Body of a rotary selection valve. z = 0 is its front joint, rear negative; angles run counterclockwise from the right; mm.

- Stator, 53 across: twelve M2.5 on R23.25 every 30° from 0°, reaching 5 in; 3 mm dowels on R23 at 15° and 165°, 5 deep.
- Inside: ring 37.97 × 19 from the front; ball bearing 32 × 7, rear face −28, 1 free behind; thrust bearing and springs, up to 26 across.
- Preload screw M28 × 1 × 14, pilot 26.47 × 7.5, front face −49.15 ± 2; an M3 × 4 set screw locks it at 0°, z −60.
- Support: bore 38.1, seat −48.5; M4 on R30.5 at 30°, 150°, 210°, 330°; 4 mm dowel on R30.5 at 270°.
- Drain tube, 5 across, at 255°, z −11; a hose of 1.5 wall goes over its tip.
- Ahead of z −35 it passes a 54 hole.
- Springs: 2 kN. Leaning hand: 12.6 N m at the seat.
- 150 a year.

All the inner seats must share one axis, so I turn them from the front in one chucking: 38, 32 and 26.5 mm, each with a lead-in. Aluminium 6061 is strong enough and quick to cut. It is anodised with seats and threads masked.

The outside is 53 mm, flush with the stator, and passes its hole with 0.5 mm a side. A flange 69 mm across and 6 mm thick carries the M4 screws. Behind it a 38.07 mm pilot surrounds the M28 thread with a 5 mm wall. The springs' 2 kN on that 523 mm² ring makes under 4 MPa.

The lock screw's hole goes through this wall. As the screw is only 4 mm long, it ends 1 mm below the pilot and clears the support's bore. Each M2.5 thread carries 167 N and is cut 7 mm deep. The drain's hole is 5.2 mm, opened to 8 mm for the outer 4 mm, so a hose fits round the tip.

The part in FreeCAD (millimetres):

```python
"""Valve housing."""

import math
import FreeCAD as App
import Part
from FreeCAD import Vector

VALVE_Y, VALVE_D = -32.5, 53
PORTS = 12
FIRST_PORT = 105
STATOR_SCREW_R = 23.25
DOWEL_D, DOWEL_L, DOWEL_R, DOWEL_ANGLES, DOWEL_OUT = 3, 8, 23, (15, 165), 3  # uneven, so it fits one way
RING_D, RING_L = 38, 19  # it ends 2 short of the bearing, which the springs move 1.65 with the stator off
DRAIN_ANGLE, DRAIN_Z, DRAIN_HOLE = 255, -11, 5.2  # underneath, between two stator screws
DRAIN_RECESS_D, DRAIN_RECESS_L = 8, 4  # the tube's nose stands free in it, to drip or to take a hose
BEARING_OD = 32
BEARING_Z = -28
BEARING_FLOAT = 1  # behind the outer ring, so that only the thrust bearing takes the springs' force
CHAMBER_D = 26.5
CHAMBER_END_Z = -53
PRELOAD_D = 28
PRELOAD_PITCH = 1
LOCK_D = 3
LOCK_Z = -60
FLANGE_D, FLANGE_T, FLANGE_SCREW_R, FLANGE_ANGLES = 69, 6, 30.5, (30, 150, 210, 330)
FLANGE_DOWEL_HOLE = 4.1
HOUSING_L, HOUSING_THREAD, HOUSING_DRILLED = 63.5, 7, 9
PILOT_PLAY = 0.03
PIN_GRIP = 0.02
LEAD_IN, EDGE = 0.5, 0.3  # chamfers
REAM_STOCK, REAM_ROOM = 0.2, 1  # a hole to be reamed is drilled so much smaller and deeper
DRILL_POINT = 0.3  # its length, in diameters
PRELOAD_CORE_D, PRELOAD_THREAD_Z = PRELOAD_D - 1.08 * PRELOAD_PITCH, CHAMBER_END_Z - 1.5 * PRELOAD_PITCH  # in the housing
FLANGE_DOWEL_AT = (0, -FLANGE_SCREW_R)
MOUNT_Y = 16
NEMA_PILOT = 38.1
FLANGE_Z = VALVE_Y - MOUNT_Y  # the valve flange's back
PITCH = {2.5: 0.45, 3: 0.5, 4: 0.7, 5: 0.8}
CLEAR = {2.5: 2.9, 3: 3.4, 4: 4.5, 5: 5.5}
OUTSIDE = 1  # the drain's cutters start so far outside the round wall


def polar(radius, angles):
    return [(radius * math.cos(math.radians(a)), radius * math.sin(math.radians(a))) for a in angles]


def flat_hole(d, depth):
    return Part.makeCylinder(d / 2, depth, Vector(0, 0, -depth))


def drilled_hole(d, depth):
    """A blind hole that ends in the drill's point."""
    point = DRILL_POINT * d
    return flat_hole(d, depth).fuse(Part.makeCone(0, d / 2, point, Vector(0, 0, -depth - point)))


def tapped_hole(d, thread, drilled):
    return flat_hole(d, thread).fuse(drilled_hole(d - PITCH[d], drilled))


def reamed_hole(d, reamed):
    return flat_hole(d, reamed).fuse(drilled_hole(d - REAM_STOCK, reamed + REAM_ROOM))


def half_section(points):
    """The section of a turned piece, from (radius, z) points."""
    corners = [Vector(r, 0, z) for r, z in points]
    return Part.Face(Part.makePolygon(corners + corners[:1]))


PORT_ANGLES = [FIRST_PORT - k * 360 / PORTS for k in range(PORTS)]
STATOR_SCREWS = polar(STATOR_SCREW_R, [a + 180 / PORTS for a in PORT_ANGLES])
HOUSING_FRONT = [(VALVE_D / 2 - EDGE, 0), (VALVE_D / 2, -EDGE), (VALVE_D / 2, FLANGE_Z + FLANGE_T),
                 (FLANGE_D / 2 - EDGE, FLANGE_Z + FLANGE_T), (FLANGE_D / 2, FLANGE_Z + FLANGE_T - EDGE)]
HOUSING_BACK = [((NEMA_PILOT - PILOT_PLAY) / 2 - 2 * LEAD_IN, -HOUSING_L), ((NEMA_PILOT - PILOT_PLAY) / 2, 2 * LEAD_IN - HOUSING_L),
                ((NEMA_PILOT - PILOT_PLAY) / 2, FLANGE_Z), (FLANGE_D / 2 - EDGE, FLANGE_Z), (FLANGE_D / 2, FLANGE_Z + EDGE)]
HOUSING_STEPS = [(RING_D, 0), (BEARING_OD, -RING_L), (CHAMBER_D, BEARING_Z - BEARING_FLOAT)]  # each bore, and where it begins
HOUSING_THREAD_BORE = [(PRELOAD_D / 2 + EDGE, -HOUSING_L), (PRELOAD_D / 2, EDGE - HOUSING_L), (PRELOAD_D / 2, PRELOAD_THREAD_Z),
                       (PRELOAD_CORE_D / 2, PRELOAD_THREAD_Z), (PRELOAD_CORE_D / 2, CHAMBER_END_Z),
                       (CHAMBER_D / 2, CHAMBER_END_Z + LEAD_IN)]  # from the back
OUTWARD = App.Rotation(Vector(0, 1, 0), 90)  # turns +z to +x
DRAIN = (App.Placement(Vector(0, 0, 0), App.Rotation(Vector(0, 0, 1), DRAIN_ANGLE))
         * App.Placement(Vector(VALVE_D / 2 + OUTSIDE, 0, DRAIN_Z), OUTWARD))
LOCK_WALL = (NEMA_PILOT - PRELOAD_D) / 2
LOCK = App.Placement(Vector(PRELOAD_D / 2 + LOCK_WALL, 0, LOCK_Z), OUTWARD)


def stepped_bore(steps, end):
    """The section of bores that narrow from the front, each with its lead-in."""
    points = []
    for (d, start), stop in zip(steps, [z for _, z in steps[1:]] + [end]):
        points += [(d / 2 + LEAD_IN, start), (d / 2, start - LEAD_IN), (d / 2, stop)]
    return points


HOUSING_BORE = stepped_bore(HOUSING_STEPS, CHAMBER_END_Z + LEAD_IN)

section = half_section([*HOUSING_BORE[:-1], *HOUSING_THREAD_BORE[::-1], *HOUSING_BACK, *HOUSING_FRONT[::-1]])
housing = section.revolve(Vector(0, 0, 0), Vector(0, 0, 1), 360)

holes = []
for x, y in STATOR_SCREWS:
    holes.append(tapped_hole(2.5, HOUSING_THREAD, HOUSING_DRILLED).translated(Vector(x, y, 0)))
for x, y in polar(DOWEL_R, DOWEL_ANGLES):
    holes.append(reamed_hole(DOWEL_D - PIN_GRIP, DOWEL_L - DOWEL_OUT).translated(Vector(x, y, 0)))
for x, y in polar(FLANGE_SCREW_R, FLANGE_ANGLES):
    holes.append(flat_hole(CLEAR[4], FLANGE_T).translated(Vector(x, y, FLANGE_Z + FLANGE_T)))
holes.append(flat_hole(FLANGE_DOWEL_HOLE, FLANGE_T).translated(Vector(*FLANGE_DOWEL_AT, FLANGE_Z + FLANGE_T)))
drain = drilled_hole(DRAIN_RECESS_D, DRAIN_RECESS_L + OUTSIDE).fuse(flat_hole(DRAIN_HOLE, VALVE_D / 2 + OUTSIDE))
holes.append(drain.transformed(DRAIN.toMatrix()))
holes.append(flat_hole(LOCK_D, PRELOAD_D / 2).transformed(LOCK.toMatrix()))

for hole in holes:
    housing = housing.cut(hole)

result = housing.removeSplitter()
Part.show(result)
```
